Join a landing strut to the underside of the drone's body. Datum: where the strut's axis meets the body's level underside; x points outboard.

The strut is a carbon tube, 20 mm outside and 17 inside, leaning outward 17° as it goes down. Its top stops 8 mm short of the datum, measured along it, and has two notches 3.1 mm wide and 6.5 deep, inboard and outboard. The body offers three 9 mm pads with M4 threads at (-26, 0) and (-9, ±14), each in a 10 mm hole that must be covered. A wall stands 32 mm inboard, and the level underside ends 4 mm outboard.

In a hard landing the strut's foot, 112 mm outboard, is pushed up with 245 N. In flight the tank with its 10 kg of liquid and the 3.8 kg battery hang from the four struts. Water running off the body must not fill the tube, yet on one leg a thin lead comes out of it and enters the body at x = -7. Four per machine: 12,000 a year.

The landing tips the joint about its two outer pads: 245 N x 116 mm over a lever of 21.5 mm puts about 1,300 N on the single inboard screw. The shape follows from that. The flange is 4.4 mm thick, and two of the four gussets stand either side of that screw and run into the barrel. Their roots are rounded.

PA6-GF30, injection moulded, suits this ribbed form. The mould opens along the strut and parts on the slanted flange. The screw holes are drilled afterwards, square to the flange.

The barrel takes 42 mm of tube, glued in, with 0.1 mm of clearance at the top that widens with the draft. In level flight liquid and battery pull at each tube with about 34 N, which on 2,600 mm² of glue is only 0.013 MPa. Two keys enter the tube's notches and set its angle. A roof 2.8 mm thick covers most of the tube and leaves an opening only inboard of x = -3, for the lead. The flange, about 46 x 42 mm, covers all three holes.

The part in build123d (millimetres):

```python
"""Leg socket. Its z runs up the strut, from the face that bears on the body."""

import math
from build123d import *

DRAFT = 1
GLUE = 0.1
WALL_FILLET = 1.2
M4_CLEAR = 4.5
LEG_D, LEG_WALL = 20, 1.5
KEY_W = 3
KEY_L = 6
LEG_LEAN = 17
TEE_WALL = 2.8
SOCKET_L, SOCKET_FLANGE, SOCKET_PLAN, SOCKET_GUSSET_Y, SOCKET_SCREWS = 50, 4.4, (-30, 14, 21), 6.3, [(-26, 0), (-9, -14), (-9, 14)]
SOCKET_D, SOCKET_DRAFT, SOCKET_FILLET = LEG_D + 2 * TEE_WALL + 0.8, 0.6, 1
SOCKET_ROOF, SOCKET_WAY_X = 2.8, -3  # a roof keeps water out of the strut, and leaves a way for the lead under the body
SOCKET_GUSSETS = [(10, 29, 19, 1.5), (-3, 28.7, 18.7, 1.4), (-35, 13.8, 14.1, 1.1)]  # each row: height, reach inward and aside, half the thickness
STRUT_SHORT = 8
ON_END = (Align.CENTER, Align.CENTER, Align.MIN)


def slope(angle):
    return math.tan(math.radians(angle))


def oblong(x0, x1, y0, y1, *r):
    return [(x0, y0, *r), (x1, y0, *r), (x1, y1, *r), (x0, y1, *r)]


def outline(points, plane=Plane.XY, inset=0):
    """A closed sketch through points (x, y) or (x, y, corner radius), drawn smaller all round by inset."""
    flat = [Vector(*p[:2]) for p in points]
    hand = math.copysign(1, sum(a.cross(b).Z for a, b in zip(flat, flat[1:] + flat[:1])))
    corners = []
    for before, here, after, p in zip(flat[-1:] + flat, flat, flat[1:] + flat[:1], points):
        a, b = (Vector(0, 0, hand).cross(edge.normalized()) for edge in (here - before, after - here))
        corners.append((here + (a + b) * inset / (1 + a.dot(b)), len(p) > 2 and p[2] - math.copysign(1, a.cross(b).Z * hand) * inset))
    with BuildSketch(plane) as sketch:
        Polygon(*[at for at, _ in corners][:: int(hand)], align=None)
        for at, radius in corners:
            if radius > 0:
                fillet(sketch.vertices().sort_by_distance(at)[0], radius)
    return sketch.sketch


def drafted(points, z0, z1, mode=Mode.ADD, draft=DRAFT, inset=0):
    """Feature: the outline at z0, drawn to z1 with draft."""
    with BuildPart() as prism:
        loft([outline(points, Plane.XY.offset(z0), inset), outline(points, Plane.XY.offset(z1), inset + abs(z1 - z0) * slope(draft))], ruled=True)
    add(prism.part, mode=mode)


def boss(d, z0, z1, mode=Mode.ADD, draft=DRAFT):
    """Feature: a round boss or cored hole, d across at z0, with draft toward z1."""
    height = abs(z1 - z0)
    with Locations(Pos(0, 0, z0) * Rot(180 * (z1 < z0), 0, 0)):
        if draft:
            Cone(d / 2, d / 2 - height * slope(draft), height, align=ON_END, mode=mode)
        else:
            Cylinder(d / 2, height, align=ON_END, mode=mode)


def bore(d, z0, z1):
    boss(d, z0, z1, Mode.SUBTRACT, 0)


def tube_keys(r0, r1, z0, z1):
    """Feature: two keys on the floor of a socket, for the notches in a tube's end."""
    with PolarLocations(0, 2):
        drafted(oblong(r0, r1, -KEY_W / 2, KEY_W / 2), z0, z1, draft=0.5)


LEG_R = LEG_D / 2
LEVEL = Rot(0, LEG_LEAN, 0)


def socket_barrel_d(z):
    return SOCKET_D - 2 * (SOCKET_GUSSETS[0][0] - z) * slope(SOCKET_DRAFT)


def socket_section(z, inward, aside, half):
    """The socket's barrel with its four gussets, which are rounded into it."""
    r = socket_barrel_d(z) / 2
    with BuildSketch(Plane.XY.offset(z)) as section:
        Circle(r)
        Rectangle(2 * half, 2 * aside)
        with Locations((-inward / 2, -SOCKET_GUSSET_Y), (-inward / 2, SOCKET_GUSSET_Y)):
            Rectangle(inward, 2 * half)
        fillet([v for v in section.vertices() if abs(math.hypot(v.X, v.Y) - r) < 0.01 and abs(v.Y) > 0.01], WALL_FILLET)
    return section.sketch


drilled = True

(inner, outer, half), top, toe = SOCKET_PLAN, SOCKET_GUSSETS[0][0], SOCKET_GUSSETS[-1][0]
with BuildPart() as roof:
    drafted(oblong(SOCKET_WAY_X, LEG_D, -LEG_D, LEG_D), top, -SOCKET_L)
    split(bisect_by=Plane(LEVEL).offset(-SOCKET_ROOF))
with BuildPart() as lead_way:
    boss(LEG_D - 2 * LEG_WALL, -STRUT_SHORT, top)
    add(roof.part, mode=Mode.SUBTRACT)
with BuildPart() as socket:
    loft([socket_section(*row) for row in SOCKET_GUSSETS], ruled=True)
    boss(socket_barrel_d(toe), toe, -SOCKET_L, draft=SOCKET_DRAFT)
    with Locations(LEVEL * Pos(0, 0, -SOCKET_FLANGE)):
        Box(4 * half, 4 * half, 2 * top, align=ON_END)
    fillet(socket.edges(Select.NEW), SOCKET_FILLET)
    drafted(oblong(inner, outer, -half, half, 5), top, -SOCKET_L, Mode.INTERSECT)
    split(bisect_by=Plane(LEVEL), keep=Keep.BOTTOM)
    boss(LEG_D + GLUE, -STRUT_SHORT, -SOCKET_L, Mode.SUBTRACT, -0.6)
    add(lead_way.part, mode=Mode.SUBTRACT)
    tube_keys(LEG_R - LEG_WALL + 0.1, LEG_R + 1, -STRUT_SHORT, -STRUT_SHORT - KEY_L)
    if drilled:
        with Locations(LEVEL), Locations(*SOCKET_SCREWS):
            bore(M4_CLEAR, 0, -SOCKET_FLANGE)

result = socket.part
```
